The middle section of our wing is a foam core, hollowed from below. Its underside must be closed on each side of the midplane, to stiffen the wing in twist. Torque is about 1 N·m a side in a pull-up.

Datum: midplane (x), leading edge (y, forward). On each side the opening begins at a wooden floor that ends at x = 55. It runs in a shallow recess, 0.5 mm deep, from y = −14 to −178, and the core ends at x = 249. A nylon end fitting takes the rear outer corner in steps: outward of x = 238 behind y = −105, and of x = 218 behind y = −134. The wing's underside is flat and must stay flush; it is painted afterwards. Every gram counts. Two per aircraft make 200 a year.

A flat cover that works in shear and weighs little calls for a thin sheet, not more foam. Aircraft plywood of 0.5 mm weighs about 10 g over this area of 0.03 m². It is glued into the recess, flush with the underside.

The laser cuts the outline in one pass. The sheet is 193 × 164 mm, and its rear outer corner steps round the end fitting. Two inside corners there have a radius of 4.5 mm, to match a routed core. It stays 0.2 mm clear of the recess and fitting, and 0.4 mm clear of the floor's edge, so it drops in without trimming.

There are no holes, and both faces are alike. Turned over, the same piece fits the opposite side, so all 200 come from one drawing.

CAD program (FreeCAD, mm):

```python
"""Centre lower skin."""

import FreeCAD as App
import Part
from FreeCAD import Vector

PLAY = 0.2  # gap round the skin
JOINT_X = 252
END_RIB = 3
CORE_X = JOINT_X - END_RIB
BLOCK_STEPS = [(238, -105), (218, -134), (218, -190)]  # corners of the end rib's block
ROUTED_R = 4.5
SKIN = 0.5
SKIN_Y = (-178, -14)
FLOOR_X = 55  # edge of the wooden floor

inner, (rear, front) = FLOOR_X + 2 * PLAY, (SKIN_Y[0] + PLAY, SKIN_Y[1] - PLAY)
outer = CORE_X - PLAY
(x0, y0), (x1, y1) = [(x - PLAY, y + PLAY) for x, y in BLOCK_STEPS[:2]]

corners = [
    (inner, rear),
    (x1, rear),
    (x1, y1),
    (x0, y1),
    (x0, y0),
    (outer, y0),
    (outer, front),
    (inner, front),
]
outline = Part.makePolygon([Vector(x, y, 0) for x, y in corners + corners[:1]])
skin = Part.Face(outline).extrude(Vector(0, 0, SKIN))

# inside corners left round by the router
routed = [Vector(x0, y0, SKIN / 2), Vector(x1, y1, SKIN / 2)]
edges = [e for e in skin.Edges if any(e.CenterOfMass.distanceToPoint(p) < 0.01 for p in routed)]
skin = skin.makeFillet(ROUTED_R, edges)

result = skin
Part.show(result)
```
